- Connects a crank to a lever in a toy's lifting gear; it pushes the load up and holds it back on the way down.
- Runs on two parallel steel pins, 35.8 mm apart. Each has a plain shoulder Ø4.6, 3.2 mm long, between the part that carries it and a head Ø6.4.
- Force: up to 60 N, push or pull, when a child forces the toy or the crank runs onto its stop; below 10 N while it lifts.
- It swings to and fro on both pins at about 14 rpm and gets little grease.
- Indoor use; 200,000 a year.

Acetal runs on steel almost dry, so the bar can be its own bearing and needs no bushes. I mould it flat, with an eye at each end.

The pins leave 3.2 mm between their faces. A bar 2.7 mm thick fits there with 0.5 mm to spare, so it can't bind if the two pins are slightly out of line. The bores are 4.8 mm, 0.2 over the shoulder.

Pushing is the harder case, since a slim bar can buckle. With a shank of 4.2 × 2.7 mm and 35.8 mm between pins it buckles near 150 N, 2.5 times the load. The eyes are 8 mm across, which leaves 1.6 mm on each side of the bore: 60 N over 8.6 mm² is about 7 MPa. Pressure on the pin is about 5 MPa. Both ends are alike, so it can't be fitted the wrong way round.

The model, in CadQuery:

```python
"""Lift bar."""

import cadquery as cq

PLAY = 0.2
LINK_NECK = (4.6, 3.2)
LINK_EYE = 8
LIFT_BAR = 35.8
LIFT_BAR_X = (22.7, 25.4)

thickness = LIFT_BAR_X[1] - LIFT_BAR_X[0]
eyes = [(0, 0), (LIFT_BAR, 0)]

bar = (
    cq.Workplane("XY")
    .box(LIFT_BAR, 4.2, thickness, centered=(False, True, False))
    .union(cq.Workplane("XY").pushPoints(eyes).circle(LINK_EYE / 2).extrude(thickness))
    .cut(
        cq.Workplane("XY")
        .pushPoints(eyes)
        .circle((LINK_NECK[0] + PLAY) / 2)
        .extrude(thickness)
    )
)

result = bar
```
